This frame carries two track wheels on the −x side of a pool robot. Distances outboard count from the robot's middle plane; y runs rearward and z up from midway between the axles, which lie at y ±132. The hull offers spigots on both axles, 52 across tapering to 51.4 at 169 outboard, and 4 mm threads at y ±45, z ±56 in bosses ending at 161.8. Bearing bosses 33 across come through to 165 at y ±62.2, z −4.9 and at y −179.7, z −51.2. Beside each, 17.6 from its centre towards the nearer axle, a screw with a 9 mm washer sits on a small boss that also ends at 165. One more screw boss, 8 across, reaches 158 at y −150, z 65.5. The wheels have 25 × 47 × 12 bearings, from 181 to 193. The rubber track runs round them, and its inner rib reaches in to 88 from the axle line. A cover clips on at y ±70, with hooks that catch at 192, and a foam float between the wheels needs holding. One wheel may take 200 N. It works in pool water, and 6,000 are wanted each year.

One moulding in glass-filled polypropylene can be web, axles and rails together, all drawn in the direction of the axles. The web is 3.5 mm thick, with a bowl behind each wheel and clearance holes for the hull's bearing bosses.

Each stub axle is a hollow 25 mm journal growing out of a socket that fits over the hull's spigot. The wheel load therefore goes straight into the hull, and the four screws mainly hold the frame on. With 200 N at the middle of the bearing, 6 mm from the shoulder, the journal sees 1,200 N mm over a section modulus of 977 mm³, or 1.2 MPa. A screw into the axle's end, with a washer 30 across under its head, keeps the bearing on.

Two rails, 172 mm long, run about 0.7 mm inside the track's rib and stop the track from being pushed in between the wheels. Slots in them take the cover's hooks. A tapered blade in the middle holds the float.

The part in FreeCAD (millimetres):

```python
"""Left frame, drawn on the +x side and mirrored. Here z counts from the floor, so the axles lie at z = 101."""

import FreeCAD as App
import Part
from FreeCAD import Vector
from math import cos, radians, sin, tan

WALL = 3
DRAFT = 0.6
PILOT, CLEAR, BOSS = 3.2, 4.4, 8.4  # for 4 mm thread-forming screws
SIDES = (1, -1)
OUT = Vector(1, 0, 0)
WHEEL_Y, AXLE_Z = 132, 101
MODULE = 1.75
SMALL_TEETH = 17
RING_TEETH = 97
RING_REACH = MODULE * (RING_TEETH - SMALL_TEETH) / 2
IDLER_DIP, BRUSH_DIP = 4, 47  # degrees below the line of the axles
IDLER_Y, IDLER_Z = WHEEL_Y - RING_REACH * cos(radians(IDLER_DIP)), AXLE_Z - RING_REACH * sin(radians(IDLER_DIP))
BRUSH_Y, BRUSH_Z = -WHEEL_Y - RING_REACH * cos(radians(BRUSH_DIP)), AXLE_Z - RING_REACH * sin(radians(BRUSH_DIP))
STEMS = [(IDLER_Y, IDLER_Z), (-IDLER_Y, IDLER_Z), (BRUSH_Y, BRUSH_Z)]
WHEEL_BEARING_X = 181
WHEEL_BEARING = (25, 47, 12)
KEEPERS = [(y + (WHEEL_Y * y / abs(y) - y) * 17.6 / RING_REACH, z + (AXLE_Z - z) * 17.6 / RING_REACH) for y, z in STEMS]  # a screw and washer over each stem bearing
MODULE_WALL = 3.5  # frames and side covers
DISH_X = 152
WEB_X = 161.8
MODULE_SCREWS = [(y, AXLE_Z + rise) for y in (-45, 45) for rise in (-56, 56)]
AXLES = [(-WHEEL_Y, AXLE_Z), (WHEEL_Y, AXLE_Z)]
RAIL = (84, 87.5)
HOOK_Y = 70
HOOK_HALF = 6
HOOK_X = 192
CHEEK_SCREWS = [(-150, 166.5), (-20, 173), (25, 173)]


def rect(y0, y1, z0, z1, x):
    """A rectangular outline square to the x axis."""
    return Part.makePolygon([Vector(x, y0, z0), Vector(x, y1, z0), Vector(x, y1, z1), Vector(x, y0, z1), Vector(x, y0, z0)])


def prism(y0, y1, z0, z1, start, end):
    """A rectangle drawn out along x; it shrinks from start to end by the draft."""
    d = (end - start) * tan(radians(DRAFT))
    return Part.makeLoft([rect(y0, y1, z0, z1, start), rect(y0 + d, y1 - d, z0 + d, z1 - d, end)], True, True)


def peg(y, z, d, length):
    """A round hole along x, d across where it starts, widening by the draft."""
    return Part.makeCone(d / 2, d / 2 + length * tan(radians(DRAFT)), length, Vector(DISH_X - 1, y, z), OUT)


def turned(profile, y, z):
    """A profile of (radius, x) turned about an axis along x."""
    points = [Vector(x, y, z + r) for r, x in profile]
    return Part.Face(Part.makePolygon(points + points[:1])).revolve(Vector(0, y, z), OUT, 360)


def dish(y, grow):
    """The bowl behind a wheel."""
    edge = WEB_X + MODULE_WALL - min(grow, 0) / 10
    return turned([(0, DISH_X - grow), (81 + grow * 0.4, DISH_X - grow), (93 + grow, DISH_X + 9 - grow * 0.5), (96 + grow, edge), (0, edge)], y, AXLE_Z)


def rail_slots():
    """The cover's hooks catch at the ends of these; with the track peeled off they are pressed back through them."""
    slots = []
    for y in (-HOOK_Y, HOOK_Y):
        for s in SIDES:
            z0, z1 = sorted((AXLE_Z + s * (RAIL[0] - 1.5), AXLE_Z + s * (RAIL[1] + 1.5)))
            slots.append(prism(y - HOOK_HALF - 0.5, y + HOOK_HALF + 0.5, z0, z1, WEB_X, HOOK_X))
    return slots


def make_right_frame():
    """Inner half of the track module, with stub axles and rails"""
    axle, _, width = WHEEL_BEARING
    seat, end = WHEEL_BEARING_X, WHEEL_BEARING_X + width

    frame = Part.makeBox(MODULE_WALL, 200, 2 * RAIL[1], Vector(WEB_X, -100, AXLE_Z - RAIL[1]))
    top = WEB_X + MODULE_WALL
    rails = [  # rails under the track
        prism(-86, 86, AXLE_Z + RAIL[0], AXLE_Z + RAIL[1], top, 202),
        prism(-86, 86, AXLE_Z - RAIL[1], AXLE_Z - RAIL[0], top, 202),
    ]
    blade = prism(-1.7, 1.7, AXLE_Z - 25, AXLE_Z + 25, top, HOOK_X)  # blade for the float
    frame = frame.multiFuse(rails + [blade] + [dish(y, 0) for y, z in AXLES]).removeSplitter()
    frame = frame.cut([dish(y, -MODULE_WALL) for y, z in AXLES] + rail_slots())

    for y, z in AXLES:  # socket and stub axle, 25 for bearing 6005
        stub = turned([(0, DISH_X), (29, DISH_X), (28.7, 172.5), (15.2, 172.5), (15, seat), (axle / 2, seat),
                       (axle / 2, end - 0.5), (axle / 2 - 0.5, end), (0, end)], y, z)
        bore = turned([(0, DISH_X), (26.6, DISH_X), (26.1, DISH_X + 0.5), (25.85, 169.6), (12.2, 169.6), (12, seat - 2.5),
                       (9.7, seat - 2.5), (9.5, end - WALL), (BOSS / 2 + 0.1, end - WALL), (BOSS / 2, seat),
                       (PILOT / 2 + 0.06, seat), (PILOT / 2 - 0.06, end - WALL / 2), (PILOT / 2, end), (0, end)], y, z)
        frame = frame.fuse(stub).removeSplitter().cut(bore)

    holes = [peg(y, z, d, 20) for spots, d in ((STEMS, 35), (KEEPERS, 10.6), (CHEEK_SCREWS[:1], 10)) for y, z in spots]
    holes += [Part.makeCylinder(CLEAR / 2, MODULE_WALL, Vector(WEB_X, y, z), OUT) for y, z in MODULE_SCREWS]
    return frame.cut(holes).removeSplitter()


shape = make_right_frame()

result = shape.mirror(Vector(0, 0, 0), OUT)
Part.show(result)
```
